Fair the flooded stern of a 260 mm underwater vehicle; 30 a year. Datum: axis and front face, y aft, x port, z up. It slips 24 mm over a 247.6 mm spigot with eight M4 threads at y 12, at 22.5° + 45°k.

Inside, a 212 mm plate at y 84–88 carries four motors at x, z ±57: 44 mm across to y 168, 22 mm from y 186 to 278. Their 100 mm propellers turn at y 280–304. A guard screws on at y 317, radius 139, on the diagonals. A tether tube's 24 x 22 mm spigot stops at y 289, with an M4 thread below at y 279.

On top: a 20 mm lifting spacer at y 12, and an M10 key at x 33, y 35, seated at z 128. Below, hands must reach sockets at y 24, and 60 mm trim discs hang at y 138.

The motors lie too far out for a plain cone, so four lobes on the diagonals cover them and thin aft into fins 10 mm thick. That shape would need a split mould for a laminate. At 30 a year I sinter it in PA12, standing on its front seam, and paint it. It is flooded, so walls of 3 to 3.5 mm are enough, with 5.8 mm at the screwed seat.

The fins become thinner than the motors' 22 mm noses, which come out through 21 mm wide windows in the flanks. Each window is shaped to leave a rim, because a feather edge won't sinter. From y = 264 the fins are cut back for the propellers. An outer strip about 10 mm square runs on to y = 317 and takes the guard's M3 inserts.

A 90 x 68 mm hand hole in the belly reaches the sockets and drains the tail. A 66 mm wide slot runs on from it for the trim discs. The key has an 18 mm boss with an M10 insert, and two 5 mm holes on top let air out.

CAD program (CadQuery, mm):

```python
"""Tail. The flooded fairing over the stern motors; the origin is on the axis at its front face."""

import math
import cadquery as cq

HULL_R = 130
SEAM_Y = 1070
GUARD_Y = 1390
FAR = 400
CLEARANCE = {3: 3.4, 4: 4.5, 5: 5.5, 6: 6.6, 8: 9}
CSK_HEAD = {3: 6.72, 4: 8.96, 5: 11.2}  # ISO 10642
CSK_SINK = 0.3
INSERT_LEN = {3: 6, 5: 10, 10: 13}
SINTER_GAP = 0.3
EYE_SEAT_Z = 132.5
EYE_SPACER_D = 20
FLANGE_T = 3
OUTER_SPIGOT_R = 123.8
OUTER_FACE = -27
SHELL_SCREW_U = -15
SHELL_SCREW_ANGLES = [22.5 + 45 * k for k in range(8)]
KEY_PORT = (33, 85)
PILLAR_LEN = 60
TRIM_WINDOW_D = 66
TRIM_Y = 50
THRUSTER_X = 57
NOSE_R = 11
TAIL_Y = SEAM_Y + FLANGE_T
TAIL_LEN, CONE_LEN, TAIL_SEAT = GUARD_Y - TAIL_Y, 289, 25
CONE = [(130, TAIL_SEAT), (127, 60), (120.5, 90), (111, 120), (96, 155), (77, 190), (52, 230), (30, 265), (20, CONE_LEN)]
CONE_ROOM = [(124.2, TAIL_SEAT), (123.5, 60), (117.4, 90), (107.8, 120), (92.7, 155), (73.5, 190), (48.5, 230), (28.3, 262)]
LOBE = [(2, 127, 26), (11, 133, 32.5), (24, 138.5, 38), (45, 143, 42), (70, 144, 43), (95, 144, 42), (120, 144, 38.5), (148, 144, 33), (175, 144, 27),
        (205, 144, 19.5), (235, 144, 11.8), (260, 144, 7.4), (280, 144, 5.5), (299, 144, 5), (TAIL_LEN, 144, 5)]  # place, reach, half width
LOBE_WALL, LOBE_BLEND, FIN_EDGE, BAY_R, GUARD_SCREW_R = 3, 12, 264, 53, 139
NOSE_WINDOW = (10.5, 34)  # half width, and length from the fin's edge: the flank ends round a motor's nose in a land of over 1 mm
MOTOR_PLATE_T = 4
HAND_HOLE, HAND_HOLE_U = (90, 68), 64  # drains the tail, and reaches the charging socket and the vent plug
KEY_U, KEY_SEAT_Z, VENT_HOLES = 35, 128, [(-33, 40), (-33, 67)]
TUBE_SPIGOT_R = 12
TUBE_SCREW_U, TUBE_SCREW_SEAT_R = -10, 19.5


def polar(r, angle):
    return r * math.cos(math.radians(angle)), r * math.sin(math.radians(angle))


def radial(angle):
    """The way outward from the hull's axis, at an angle from the top toward port."""
    z, x = polar(1, angle)
    return cq.Vector(x, 0, z)


def across(y):
    """The plane square to the hull's axis at y; it faces forward."""
    return cq.Workplane("XZ", origin=(0, y, 0))


def hole(at, along, d, depth, countersink=None, counterbore=None):
    """The tool for a hole; a depth is that of the full diameter."""
    r = d / 2
    if countersink:
        head = [(countersink / 2, -0.2), (countersink / 2, 0), (r, countersink / 2 - r)]
    elif counterbore:
        wide, deep = counterbore
        head = [(wide / 2, -0.2), (wide / 2, deep), (r, deep)]
    else:
        head = [(r, -0.2)]
    section = [(0, -0.2), *head, (r, depth), (0, depth + 0.6 * r)]
    tool = cq.Workplane("XZ").polyline(section).close().revolve(360, (0, 0), (0, 1))
    return tool.val().moved(cq.Location(cq.Plane(at, normal=along)))


def countersunk(at, along, size, depth):
    return hole(at, along, CLEARANCE[size], depth, countersink=round(CSK_HEAD[size] + 2 * CSK_SINK, 2))


def insert_hole(at, along, size, deeper=2):
    return hole(at, along, size + 1, INSERT_LEN[size] + deeper)


UP = (0, 0, 1)
DOWN = (0, 0, -1)
AHEAD = (0, -1, 0)


def shell_screws(radius, y):
    return [countersunk(radial(a) * radius + cq.Vector(0, y, 0), -radial(a), 4, radius - OUTER_SPIGOT_R + 1) for a in SHELL_SCREW_ANGLES]


def cone(rows):
    """The round body under a smooth line through rows."""
    first, last = rows[0], rows[-1]
    return (
        cq.Workplane("XY")
        .lineTo(first[0], 0)
        .lineTo(*first)
        .spline(rows[1:], includeCurrent=True)
        .lineTo(0, last[1])
        .close()
        .revolve(360, (0, 0), (0, 1))
    )


def lobe(rows, wall=0):
    """One lobe along +X: a round-edged slab that thins into a fin."""
    sections = []
    for y, reach, half in rows:
        half, root = half - wall, half + 3 - wall / 2
        section = (
            across(y)
            .moveTo(root, -half)
            .lineTo(reach - wall - half, -half)
            .radiusArc((reach - wall - half, half), -half - 1e-9)
            .lineTo(root, half)
            .close()
        )
        sections.append(section.val())
    return cq.Workplane(obj=cq.Solid.makeLoft(sections))


def on_lobes(body):
    """The body, made along +X, at each of the four lobes."""
    return cq.Workplane("XY").newObject([body.rotate((0, 0, 0), (0, 1, 0), 45 + 90 * k).val() for k in range(4)])


TAIL_SCREWS = shell_screws(HULL_R, -SHELL_SCREW_U - FLANGE_T)
GUARD_INSERTS = [insert_hole(radial(45 + 90 * k) * GUARD_SCREW_R + cq.Vector(0, TAIL_LEN, 0), AHEAD, 3, 3) for k in range(4)]
KEY_INSERT = insert_hole((KEY_PORT[0], KEY_U, KEY_SEAT_Z), DOWN, 10, 12)
TUBE_SCREW = hole((0, CONE_LEN + TUBE_SCREW_U, -TUBE_SCREW_SEAT_R - 8), UP, CLEARANCE[4], 17, counterbore=(8, 8))
THRUSTER_R = THRUSTER_X * math.sqrt(2)
MOTOR_PLATE_Y = SEAM_Y - OUTER_FACE + PILLAR_LEN + MOTOR_PLATE_T


def is_blend(edge):
    """Whether the edge is one where a lobe comes out of the cone, ahead of the fin's edge."""
    return (
        edge.geomType() not in ("LINE", "CIRCLE")
        and edge.Center().y < FIN_EDGE - 1
        and max(edge.startPoint().y, edge.endPoint().y) < FIN_EDGE + 1
    )


def tail_skin():
    """The cone with its four lobes, blended in."""
    bay = (  # the propeller's bay
        cq.Workplane("XY")
        .moveTo(0, FIN_EDGE)
        .lineTo(THRUSTER_R + 22, FIN_EDGE)
        .radiusArc((THRUSTER_R + BAY_R, FIN_EDGE + 32), -36)
        .lineTo(THRUSTER_R + BAY_R, FAR)
        .lineTo(0, FAR)
        .close()
        .extrude(20, both=True)
    )
    fin = lobe(LOBE).cut(bay)
    return cone(CONE).union(on_lobes(fin)).edges().filter(is_blend).fillet(LOBE_BLEND)


room, eye, trim = lobe(LOBE[2:11], LOBE_WALL), -SHELL_SCREW_U - FLANGE_T, MOTOR_PLATE_Y + TRIM_Y - TAIL_Y
window = cq.Workplane("XY").center(THRUSTER_R, FIN_EDGE).ellipse(*NOSE_WINDOW).extrude(NOSE_R + LOBE_WALL, both=True)
key_boss = cq.Workplane("XY", origin=(KEY_PORT[0], KEY_U, KEY_SEAT_Z - 14)).circle(9).extrude(14)
tube = across(250).circle(TUBE_SPIGOT_R + SINTER_GAP).extrude(250 - FAR)
noses = (  # the motors' noses come out through the fins' flanks
    across(190)
    .rect(2 * THRUSTER_X, 2 * THRUSTER_X, forConstruction=True)
    .vertices()
    .circle(NOSE_R + 0.75)
    .extrude(190 - FAR)
)
holes = TAIL_SCREWS + GUARD_INSERTS + [KEY_INSERT, TUBE_SCREW, hole((0, eye, EYE_SEAT_Z), DOWN, EYE_SPACER_D + 2 * SINTER_GAP, 11)]
holes += [hole((x, y, HULL_R), DOWN, 5, 20) for x, y in VENT_HOLES]
hand_hole = cq.Workplane("XY").center(0, HAND_HOLE_U).rect(*HAND_HOLE).extrude(-FAR).edges("|Z").fillet(15)
trim_window = (
    cq.Workplane("XY")
    .center(0, (HAND_HOLE_U + trim) / 2)
    .slot2D(trim - HAND_HOLE_U + TRIM_WINDOW_D, TRIM_WINDOW_D, 90)
    .extrude(-FAR)
)

tail = (
    tail_skin()
    .cut(cone(CONE_ROOM))
    .cut(on_lobes(room))
    .union(key_boss)
    .cut(tube)
    .cut(noses)
    .cut(on_lobes(window))
    .cut(cq.Workplane("XY").newObject(holes))
    .cut(hand_hole.union(trim_window))
)

result = tail
```
